The root of a robot's thumb swings on one axis and carries the knuckle on another, at right angles to it. Origin at the knuckle, x outward, y up along the swing's axis, z along the knuckle's axis (mm).

- Swing axis at x = -17, between bracket arms at y = -7.15 and 11.65. The bracket's back is 6.5 from this axis.
- From below, a 5 mm servo shaft reaches 7.15 past the arm, with a flat 2 from its centre. The upper arm has a bush for a 5 mm pin.
- The thumb's cheeks, inner faces at z = -5.3 and 7.6, hold a 3 mm pin at the knuckle.
- An actuator's eye, 5 wide and 6.2 across, pushes on a 3 mm pin, 9 from the knuckle at 57°, to bend the thumb, and pulls to straighten it: 150 N. Its 4 mm rod runs outward, and tilts from level to 66° downward as the thumb bends.
- A 2 mm link on the +z side turns on a 2.5 mm pin, 4.8 from the knuckle at 255°.
- Swing torque: 1 N m.
- One design serves both hands; tools reach it from +z on one, from -z on the other. 100 a year.

Five holes and a thread, in two crossing directions, lie within 30 mm, so the hub is milled from one piece of 7075.

The barrel round the swing's axis has a radius of 5.5 mm, 1 mm clear of the bracket. At 18.5 mm high it has 0.15 mm of play at each arm. Its lower hole is 5.02 mm, a slip fit for the servo shaft; the upper one is tight for a pressed pin. An M3 thread for the set screw on the shaft's flat runs right across, so it can be reached from either side.

Toward the knuckle the hub narrows to 10 mm, which leaves 2.6 mm on the +z side for the link. The knuckle's 4.48 mm bore takes pressed bronze bushes.

A 5.6 mm slot in the top makes a fork for the actuator's eye, so its pin is held on both sides by 2.2 mm cheeks. The slot's floor clears the eye by 0.25 mm. From x = 3.6 outward the slot runs right through the nose, so the rod can tilt down to 66° with over 0.5 mm to spare.

CAD program (OpenSCAD, mm):

```openscad
// Thumb hub. In the thumb's frame. Its barrel swings in the bracket, on the servo's shaft below and a pin above; its nose carries the knuckle, and its fork holds the actuator's rod.

$fn = 96;

FAR = 400;
eps = 0.01;

function polar(r, angle) = [r * cos(angle), r * sin(angle)];

TONGUE = 2.5;
CHEEKS = [-7.3, 9.7];
COUPLER_PIN_D = 2.5;
FINGER_BUSH_D = 4.5;
PIN_TIGHT = -0.02;
// its knuckle from the swing's axis; the hub's ends along that axis, and half its width at the knuckle
THUMB_ROOT = 17;
THUMB_HUB_R = 5.5;
THUMB_HUB_Y = [-7, 11.5];
THUMB_NOSE = 5;
// on the hub: the pins of the actuator's rod and of the coupler
THUMB_LEVER = polar(9, 57);
THUMB_FOOT = polar(4.8, 255);
THUMB_AXLE_D = 5;
SET_SCREW_Y = -3.5;
SET_SCREW_D = 3;

low = THUMB_HUB_Y[0];
high = THUMB_HUB_Y[1];
r = THUMB_HUB_R;
gap = TONGUE + 0.3;

module slot(a, b, r) {
    hull() {
        translate(a) circle(r);
        translate(b) circle(r);
    }
}

// A profile drawn in (x, z), from lo to hi along y.
module prism_y(lo, hi) {
    translate([0, hi, 0])
        rotate([90, 0, 0])
            linear_extrude(hi - lo) children();
}

module pin_hole(at, d) {
    translate([at[0], at[1], CHEEKS[0]])
        cylinder(d = d, h = CHEEKS[1] - CHEEKS[0]);
}

module side_profile() {
    hull() {
        translate([-THUMB_ROOT - r - eps, low]) square([1, high - low]);
        translate([0, low + 4.5]) circle(4.5);
        translate(THUMB_LEVER) circle(high - THUMB_LEVER[1]);
    }
}

module top_profile() {
    hull() {
        translate([-THUMB_ROOT, 0]) circle(r);
        polygon([[-THUMB_ROOT, 0], [-10, -THUMB_NOSE], [-10, THUMB_NOSE]]);
    }
    translate([-THUMB_ROOT, -THUMB_NOSE])
        square([FAR + THUMB_ROOT, 2 * THUMB_NOSE]);
}

module hub() {
    difference() {
        intersection() {
            translate([0, 0, -r - eps])
                linear_extrude(2 * (r + eps)) side_profile();
            prism_y(low - eps, high + eps) top_profile();
        }

        prism_y(4.2, high + eps) slot([-3, 0], [FAR, 0], gap);
        prism_y(low - eps, high + eps) slot([3.6 + gap, 0], [FAR, 0], gap);

        pin_hole([0, 0], FINGER_BUSH_D + PIN_TIGHT);
        pin_hole(THUMB_LEVER, 3 + PIN_TIGHT);
        pin_hole(THUMB_FOOT, COUPLER_PIN_D + PIN_TIGHT);

        translate([-THUMB_ROOT, 0, 0]) {
            prism_y(low - eps, low + 8) circle(d = THUMB_AXLE_D + 0.02);
            prism_y(high - 7.5, high + eps) circle(d = THUMB_AXLE_D + PIN_TIGHT);
        }

        // the set screw goes in from either side
        translate([-THUMB_ROOT, SET_SCREW_Y, -r - eps])
            cylinder(d = SET_SCREW_D, h = 2 * (r + eps));
    }
}

hub();
```
